The user of a hand-held pipette hangs it on the index finger and presses a plunger with the thumb. Design the support for that finger. Heights are from its underside.
- It turns on the handle's neck, 22.4 mm across and 13 mm high, at least 50° each way, for either hand.
- An O-ring, 20 × 1.5 mm, sits at 3 mm in a groove with a 20 mm floor, and should brake the turning.
- For a stop, the neck has a 136° slot, 20 mm across its floor, from 10.2 to 13 mm. Seen from above, its middle is 90° clockwise from the finger.
- A ring 23.9 mm across holds the support down; its underside is at 13.1 mm.
- A pusher opposite the finger sweeps outside 13.45 mm radius.
- The pressed plunger's button, 21.2 mm across, brings its upper edge down to 25.8 mm, with the thumb on it.
- Room for a 20 mm gloved finger.
- The finger pushes up with up to 40 N.
- 70% ethanol daily; 20,000 a year.

The thumb's 40 N comes back through the finger, so the hook is loaded upward and bends where it joins the collar. I mould hook and collar in one piece of PP-GF30, which is stiff and resists ethanol.

The hook reaches 38 mm from the axis and arches over the finger. It is about 2 mm thick in the middle of its crown and deepens toward the collar, where the bending is greatest. The crown stays at about 25 mm, just below the pressed button's edge, and a scoop of 12 mm radius in front of it makes room for the thumb.

The collar's bore starts at 23.4 mm, wide enough to slip over the 23 mm O-ring, and closes to 22.7 mm. That squeezes the cord by about 11%, which gives the brake. A lug 16° wide runs in the slot: (136 − 16) / 2 = 60° each way.

Above the neck the bore opens to 24.1 mm, and the holding ring bears on the step. On the pusher's side the collar stays within 13.3 mm radius.

CAD program (build123d, mm):

```python
"""Finger rest."""

from build123d import *

PLAY = 0.1
ON = (Align.CENTER, Align.CENTER, Align.MIN)
REST_Z = 89
RETAINER_Z = 102
JOURNAL_R = 11.2
CROWN_R = 10
REST_R = 13.2
LUG_ANGLE = 16
LUG_H = 2.5


def turned(*points, mode=Mode.ADD, arc=360, toward=None):
    """Revolves (radius, z) corners about Z: all round, or a sector centred on an angle."""
    with BuildSketch(Plane.XZ.rotated((0, 0, 0 if toward is None else toward - arc / 2))) as section:
        Polygon(*points, align=None)
    return revolve(section.sketch, Axis.Z, arc, mode=mode)


def tube(inner, outer, z0, z1, **how):
    return turned((inner, z0), (outer, z0), (outer, z1), (inner, z1), **how)


HOOK_BACK = [(15, 16.3), (0, 17), (-8, 19.2), (-16, 22.8), (-24, 25), (-31, 22.4), (-36, 16.6), (-38.4, 9.5)]
HOOK_THROAT = [(12.7, 6), (13.8, 11.5), (15.8, 16), (20, 20.2), (25, 21.9), (30, 20.1), (34, 16), (36.2, 10.3)]
SCOOP, SCOOP_R = (-8, 0, 29.5), 12
HOOK_PLAN = [(-3, 12.4), (-14, 10.6), (-26, 9.8), (-34, 8), (-37.4, 4), (-38.1, 0)]
HOOK_DISH = [(0.33, 11.6, -0.1), (0.44, 10.6, 1), (0.55, 10.2, 1.2), (0.66, 9.6, 1.1), (0.77, 8.4, 0.8), (0.87, 6.4, 0.45), (0.96, 3, -0.1)]  # way along the back, half width, depth


def hook_dish():
    """The hollow between the two rims of the hook's back."""
    back = Edge.make_spline([(x, 0, z) for x, z in HOOK_BACK])
    with BuildPart() as dish:
        for way, half, depth in HOOK_DISH:
            with BuildSketch(Plane(back @ way, x_dir=(0, 1, 0), z_dir=-(back % way))):
                with BuildLine():
                    ThreePointArc((-half, 0.5), (0, -depth), (half, 0.5))
                    Polyline((half, 0.5), (half, 2), (-half, 2), (-half, 0.5))
                make_face()
        loft()
    return dish.part


seat, top = RETAINER_Z - REST_Z - PLAY, 26
with BuildPart() as rest:
    with BuildSketch(Plane.XZ) as throat:
        with BuildLine():
            Spline(*HOOK_THROAT)
            Polyline(HOOK_THROAT[-1], (40, HOOK_THROAT[-1][1] + 1), (40, top), (JOURNAL_R, top), HOOK_THROAT[0])
        make_face()
        fillet(throat.vertices().sort_by_distance(HOOK_THROAT[-1])[0], 0.7)
    revolve(axis=Axis.Z)
    with BuildSketch():
        with BuildLine():
            edge = Spline(*HOOK_PLAN, *[(x, -y) for x, y in HOOK_PLAN[-2::-1]])
            Line(edge @ 1, edge @ 0)
        make_face()
    extrude(amount=top, dir=(0, 0, 1), mode=Mode.INTERSECT)
    Cone(REST_R - 0.2, REST_R + 0.1, top, align=ON)
    with BuildSketch(Plane.XZ):
        with BuildLine():
            Spline(*HOOK_BACK)
            Polyline(HOOK_BACK[-1], (HOOK_BACK[-1][0], -1), (HOOK_BACK[0][0], -1), HOOK_BACK[0])
        make_face()
    extrude(amount=20, both=True, mode=Mode.INTERSECT)
    fillet(rest.faces().sort_by(SortBy.AREA).filter_by(GeomType.EXTRUSION)[-1].edges(), 0.6)
    turned((0, 0), (JOURNAL_R + 0.5, 0), (JOURNAL_R + 0.16, 1), (JOURNAL_R + 0.05, seat), (12.05, seat), (12.2, top), (0, top), mode=Mode.SUBTRACT)
    with Locations(SCOOP):
        Sphere(SCOOP_R, mode=Mode.SUBTRACT)
    add(hook_dish(), mode=Mode.SUBTRACT)
    tube(CROWN_R + 0.4, 12, seat - LUG_H, seat, arc=LUG_ANGLE, toward=90)  # stop lug

result = rest.part
```
